In a soft-ice freezer, one shaft drives the scraping beater and the screw that presses the product out.

Distances run forward from the front face of the gear motor's hub.

- Hub: bore 20, 78 long, for a key 6 x 6 x 50 centred 39 behind its face. Torque 42 N m, peak 80.
- Four beater stars, bore 25.2, welded to the shaft at 76, 136, 196 and 256.
- Press screw: bore 25.2, from 265 to 308.7, driven by a 6 mm cross pin at 268.4. It thrusts the shaft rearward with about 140 N.
- Front bearing: a plain 16 mm hole in the plastic door, from 310 to 325.
- V-ring seal, stretched onto the 25 mm shaft from 65 to 74; it turns with the shaft and comes out with it. Any leak behind it must fall into a drain at 41.
- Drawn out forward by hand and washed daily; food contact.
- 200 a year.

I start from ground 25 mm bar in 304, so that seal and stars sit on the bar's own surface and only the ends and one groove are turned.

The rear end goes down to 19.97 mm for the hub. That step is also the thrust bearing: the press screw's 140 N holds the shoulder against the hub, so nothing has to be undone to draw the shaft out. The keyed end is the weakest section. With the 3.5 mm keyway taken off, its modulus is about 1430 mm³, and 80 N m makes 56 MPa. That suits a soft stainless steel.

At the front a nose of 15.8 mm enters the door by 11 mm. The full diameter ends 0.2 mm behind the press screw's face, so that the plastic screw meets the door and the steel doesn't.

A leak would creep along a smooth shaft into the motor. A groove 3 mm wide and 1.5 deep, right over the drain, makes it drop off. Keyway and cross hole are cut in one set-up, so they stay in line.

CAD program (build123d, mm):

```python
"""Beater shaft."""

from functools import cache
from math import acos, sin, tan
from types import SimpleNamespace as Sizes
from build123d import *

X = Vector(1, 0, 0)
Y = Vector(0, 1, 0)
BARREL_Y = (670, 916)
DRIP_Y = 944
SPIGOT_T = 5
END_FLOAT = 1.3  # between the door's spigot and the pusher, which its own thrust keeps at the rear
SHAFT_D, SHAFT_Y, DRIVE_D, GEAR_Y = 25, (664, 1060), 20, 1024
KEY = Sizes(wide=6, length=50, in_shaft=3.5, in_hub=2.8)  # DIN 6885 A, for the gear motor's hollow shaft
PUSHER = Sizes(d=94, hub=50, y=(BARREL_Y[0] + SPIGOT_T + END_FLOAT, 720), lead=36, flight=6, blunt=2)


def outline(*corners):
    """A face through corners (u, v), each rounded by a third number, or chamfered by a negative one."""
    ends, edges = [], []
    for k, corner in enumerate(corners):
        here, size = Vector(*corner[:2]), corner[2] if len(corner) > 2 else 0
        back, on = ((Vector(*corners[(k + step) % len(corners)][:2]) - here).normalized() for step in (-1, 1))
        half = acos(back.dot(on)) / 2
        leg = size / tan(half) if size > 0 else -size
        middle = here + (back + on).normalized() * (size / sin(half) - size) if size > 0 else None
        ends.append((here + back * leg, middle, here + on * leg))
    for (start, middle, end), following in zip(ends, ends[1:] + ends[:1]):
        if (end - start).length > 1e-6:
            edges.append(Edge.make_three_point_arc(start, middle, end) if middle else Edge.make_line(start, end))
        if (following[0] - end).length > 1e-6:
            edges.append(Edge.make_line(end, following[0]))
    return Face(Wire(edges))


def oblong(w, h, r=0, at=(0, 0)):
    return outline(*[(at[0] + a * w / 2, at[1] + b * h / 2, r) for a, b in ((-1, -1), (1, -1), (1, 1), (-1, 1))])


def prism(faces, axis, start, end, mode=Mode.ADD):
    """Extrudes faces along an axis. They are drawn in (y, z) for X, (x, z) for Y and (x, y) for Z."""
    plane = Plane.YZ.offset(start) if axis == X else Plane.XZ.offset(-start) if axis == Y else Plane.XY.offset(start)
    extrude([plane * face for face in (faces if isinstance(faces, list) else [faces])], end - start, dir=axis, mode=mode)


def cut(faces, axis, start, end):
    prism(faces, axis, start, end, Mode.SUBTRACT)


def lathe(*corners, at=Location(), mode=Mode.ADD):
    """Revolves corners (diameter, z, rounding) about the z axis of `at`."""
    section = at * (Plane.XZ * outline(*[(d / 2, *rest) for d, *rest in corners]))
    revolve(section, Axis(at.position, at.z_axis.direction), mode=mode)


def facing(at, way, x=None):
    """A place whose z axis points along `way`."""
    way = Vector(way).normalized()
    return Plane(Vector(at), x_dir=x or (X if abs(way.X) < 0.9 else Y).cross(way).cross(way) * -1, z_dir=way).location


def hole(at, along, d, depth, sink=0, ream=0):
    return Sizes(at=Vector(at), along=Vector(along), d=d, depth=depth, sink=sink, ream=ream, tap=0, thread=0)


def reamed(at, along, d, depth):
    return hole(at, along, round(d - 0.2, 1), depth + 1, ream=d)


def drill(holes, point=True):
    """Cuts drilled, tapped, reamed and countersunk holes. A thread is drawn plain, at its major diameter."""
    tools = []
    for h in holes:
        wide, deep = h.tap or h.ream or h.d, h.thread or h.depth - 0.5
        mouth = [(h.sink, 0), (wide, (h.sink - wide) / 2)] if h.sink else [(wide, 0)]
        corners = [(0, 0), *mouth, *[(wide, deep), (h.d, deep)] * (wide > h.d), (h.d, h.depth), (0, h.depth + 0.3 * h.d * point)]
        section = facing(h.at, h.along) * (Plane.XZ * outline(*[(d / 2, z) for d, z in corners]))
        tools.append(Solid.revolve(section, 360, Axis(h.at, h.along)))
    add(tools, mode=Mode.SUBTRACT)


def seal_groove(d, z, root, wide):
    return [(d, z - wide / 2), (root, z - wide / 2), (root, z + wide / 2), (d, z + wide / 2)]


GEAR_BOX = (GEAR_Y - 42, GEAR_Y + 42)
GEAR_HUB = (GEAR_BOX[0] + 3, GEAR_BOX[1] - 3)
NOSE_D, NOSE_END, KEY_Y, DRIP_GROOVE = 16, PUSHER.y[0] + 0.2, GEAR_Y, (SHAFT_D - 3, 3)
DRIVE_PIN, PIN_POCKET = (6, 40), (43, 6.2, 6.4)
DRIVE_PIN_Y = PUSHER.y[1] - PIN_POCKET[2] + DRIVE_PIN[0] / 2
BEATER_SHAFT_HOLES = [reamed((SHAFT_D / 2, 0, DRIVE_PIN_Y), -X, DRIVE_PIN[0] - 0.02, SHAFT_D + 1)]


def key_outline():
    return oblong(KEY.wide, KEY.length, KEY.wide / 2, (0, KEY_Y))


@cache
def make_beater_shaft():
    """Along z, which runs rearward; the front face of the gear motor's hub lies at z = 985.

    Its rear shoulder takes the thrust of the press screw (PUSHER); a leak that creeps along it drops off at the groove, over the drain.
    """
    with BuildPart() as shaft:
        lathe((0, SHAFT_Y[0]), (NOSE_D - 0.2, SHAFT_Y[0], -1), (NOSE_D - 0.2, NOSE_END), (SHAFT_D, NOSE_END, -0.5), *seal_groove(SHAFT_D, DRIP_Y, *DRIP_GROOVE),
              (SHAFT_D, GEAR_HUB[0], 1), (DRIVE_D - 0.03, GEAR_HUB[0]), (DRIVE_D - 0.03, SHAFT_Y[1], -1.5), (0, SHAFT_Y[1]))
        cut(key_outline(), X, DRIVE_D / 2 - KEY.in_shaft, DRIVE_D)
        drill(BEATER_SHAFT_HOLES)
    return shaft.part


result = make_beater_shaft()
```
